- End contact of a row of six AA cells in a toy; one sits at the plus end of the row, one at the minus end, and both should be the same piece.
- Datum: the cell's axis, on the bay's end wall.
- It slides up from below behind plastic ribs, into a gap just under 1 mm deep and about 13 mm wide between the ribs' stems.
- Plus end: it must touch a cap 5.1 mm across, which stands 1.2 mm out of the cell. The ribs' heads reach 2 mm out from the end wall and stop the cell's shoulder there.
- Minus end: a coil spring, 3.8 mm inside, is soldered on and must sit central.
- The bay's roof has a slot 3.6 mm wide above the cell; the roof's top is 9.4 mm above the axis and ends 1.8 mm behind the end wall's face. A 1.3 mm lead is soldered on up there.
- It must stay put when cells are pushed in and pulled out.
- Current: about 1 A, 2.6 A as the motors start.
- Make 200,000 a year.

One stamping serves both ends because a single dimple does both jobs. It stands 0.9 mm proud and is 1.9 mm across at its tip, so it meets the plus cap: with the strip it reaches 0.4 + 0.9 = 1.3 mm from the wall, and the ribs let the cap come within 2 - 1.2 = 0.8 mm. At its root it is 3.7 mm across, which centres the 3.8 mm spring for soldering.

The plate is 12.8 by 14.4 mm in 0.4 mm steel strip, DC01, with a nickel finish for clean contact and easy soldering. It slides freely behind the ribs, and its rounded corners help it in.

A lug 3 mm wide rises through the slot in the roof. After fitting it is bent back over the top, away from the cell. About 4.4 mm of it is flat: 1.4 mm lies over the end wall, and the rest, with the solder hole, stands free behind. That locks the contact against the pull of the cells with no screw or glue, and brings the solder point out of the bay. Soft steel takes the bend without cracking.

The lug has a 1.4 mm hole for the lead. Beside it (3 - 1.4) × 0.4 = 0.64 mm² of steel is left, which carries the 2.6 A of a start at 4 A/mm².

CAD program (FreeCAD, mm):

```python
"""Cell terminal, drawn as fitted, with its lug bent; bent = False gives it as stamped, with a straight lug. y is up, z points to the cell."""

import math
import FreeCAD as App
import Part
from FreeCAD import Vector

CELL_PITCH = 15.2
CELL_Z = 21.4
BAY_TOP = 29
DOOR_WALL = 1.8
CONTACT_T, CONTACT_HIGH, DIMPLE_D, DIMPLE_HIGH, CONTACT_GAP = 0.4, 14.4, 1.9, 0.9, 2.4
LUG, LUG_HOLE, LUG_RISE = (3, 7.5), 1.4, BAY_TOP + DOOR_WALL - CELL_Z  # a contact's lug passes the roof and is bent over it
LUG_FLAT = LUG[1] - (LUG_RISE - CONTACT_HIGH / 2) - 1.5 * CONTACT_T * math.pi / 2  # the lug's flat end, beyond the bend
bent = True
wide = CELL_PITCH - CONTACT_GAP
dimples = (0,)
hole = True

t, end = CONTACT_T, CONTACT_HIGH / 2 + LUG[1]
tip = Part.makeBox(LUG[0], LUG_FLAT, t, Vector(-LUG[0] / 2, end - LUG_FLAT, 0))
tip = tip.makeFillet(1, [e for e in tip.Edges
                         if e.BoundBox.ZLength > t / 2 and e.CenterOfMass.y > end - 0.01])
if hole:
    tip = tip.cut(Part.makeCylinder(LUG_HOLE / 2, t + 2, Vector(0, end - LUG[0] / 2, -1)))

plate = Part.makeBox(wide, CONTACT_HIGH, t, Vector(-wide / 2, -CONTACT_HIGH / 2, 0))
plate = plate.makeFillet(1, [e for e in plate.Edges if e.BoundBox.ZLength > t / 2])
lug_top = LUG_RISE if bent else end - LUG_FLAT
lug = Part.makeBox(LUG[0], lug_top, t, Vector(-LUG[0] / 2, 0, 0))
if bent:
    hinge, hinge_dir = Vector(0, LUG_RISE, -t), Vector(-1, 0, 0)
    x = LUG[0] / 2
    section = Part.Face(Part.makePolygon([
        Vector(-x, LUG_RISE, 0),
        Vector(-x, LUG_RISE, t),
        Vector(x, LUG_RISE, t),
        Vector(x, LUG_RISE, 0),
        Vector(-x, LUG_RISE, 0),
    ]))
    bend = section.revolve(hinge, hinge_dir, 90)
    tip = tip.translated(Vector(0, LUG_RISE + LUG_FLAT - end, 0)).rotated(hinge, hinge_dir, 90)
    plate = plate.multiFuse([lug, bend, tip]).removeSplitter()
else:
    plate = plate.multiFuse([lug, tip]).removeSplitter()
for x in dimples:
    dimple = Part.makeCone(DIMPLE_D / 2 + DIMPLE_HIGH, DIMPLE_D / 2, DIMPLE_HIGH, Vector(x, 0, 0))
    plate = plate.fuse(dimple.translated(Vector(0, 0, t))).cut(dimple)

result = plate.removeSplitter()
Part.show(result)
```
